This small block sprays rinse fluid along a microscope slide from its inner end. It hangs under a 1.2 mm stainless roof. Datum: the roof's underside, with x running outward along the slide.

The slide is 75 x 25 mm. Its inner end is at x = 7 and its top at z = -15.6. Slide stops pass below at z = -12.3, the highest moving part under the block. The roof has two 3.4 mm holes at x = -7.5, y = ±8 and a 10 mm hole at x = -3, y = 0 for an M5 hose barb. Neighbouring blocks stand 18 degrees away round an axis at x = -96.

Supply: 0.4 l/min, 0.5 bar at most, of water, ethanol mixtures or mineral oil. The spray should cover the middle half of the slide's width and drive liquid outward. Two blocks in each instrument blow air instead. 1,500 a year.

Five 0.8 mm jets, 3 mm apart, cover 12 mm of the slide's width. They point 35 degrees down and land about 7 mm in from the slide's end, so the flow sweeps outward. Their area is 2.5 mm², which at 0.4 l/min gives 2.7 m/s.

A 3.3 mm gallery drilled from one side feeds all five, and its mouth is tapped M4 for a plug. The M5 port from above cuts into its flank. The front face leans to stand square to the jets; otherwise a 0.8 mm drill would start on a slope and wander.

The block is 10 mm high, which leaves 2.3 mm over the stops, and 24 mm wide, which leaves 2.6 mm to the next block at the rear corners.

PEI stands the fluids and holds small threads. Milling and drilling suit 1,500 a year, because a mould would need crossing cores for gallery, port and jets.

The part in FreeCAD (millimetres):

```python
"""Nozzle block."""

import math
import FreeCAD as App
import Part
from FreeCAD import Vector

NOZZLE_W = 24
NOZZLE_H = 10
JET_D = 0.8
JET_ANGLE = 35
NOZZLE_SCREWS = [Vector(-7.5, y, 0) for y in (-8, 8)]
NOZZLE_PORT = Vector(-3, 0, 0)
GALLERY = Vector(0, -NOZZLE_W / 2, -5.5)
JETS = [Vector(0, y, GALLERY.z) for y in (-6, -3, 0, 3, 6)]

PITCH = {4: 0.7, 5: 0.8}


def tapped(place, direction, m, length, drilled):
    """A blind thread, with its tap drill's run-out and point."""
    core = round(m - PITCH[m], 1)
    thread = Part.makeCylinder(m / 2, length, place, direction)
    drill = Part.makeCylinder(core / 2, drilled, place, direction)
    point = Part.makeCone(core / 2, 0, 0.3 * core, place + direction * drilled, direction)
    return thread.multiFuse([drill, point]).removeSplitter()


nose = 3 + 8 * math.tan(math.radians(JET_ANGLE))
outline = [(-12, 0), (-12, -NOZZLE_H), (3, -NOZZLE_H), (nose, 8 - NOZZLE_H), (nose, 0), (-12, 0)]
profile = Part.makePolygon([Vector(x, NOZZLE_W / 2, z) for x, z in outline])
piece = Part.Face(profile).extrude(Vector(0, -NOZZLE_W, 0))

piece = piece.cut(tapped(NOZZLE_PORT, Vector(0, 0, -1), 5, 6.2, 7.5))
piece = piece.cut(tapped(GALLERY, Vector(0, 1, 0), 4, 5.2, NOZZLE_W - 3))

# The jets run from the gallery's axis out through the sloping face
angle = math.radians(JET_ANGLE)
jet_direction = Vector(math.cos(angle), 0, -math.sin(angle))
for place in JETS:
    piece = piece.cut(Part.makeCylinder(JET_D / 2, 10, place, jet_direction))

for place in NOZZLE_SCREWS:
    piece = piece.cut(Part.makeCylinder(3 / 2, NOZZLE_H + 2, place + Vector(0, 0, 1), Vector(0, 0, -1)))

result = piece
Part.show(result)
```
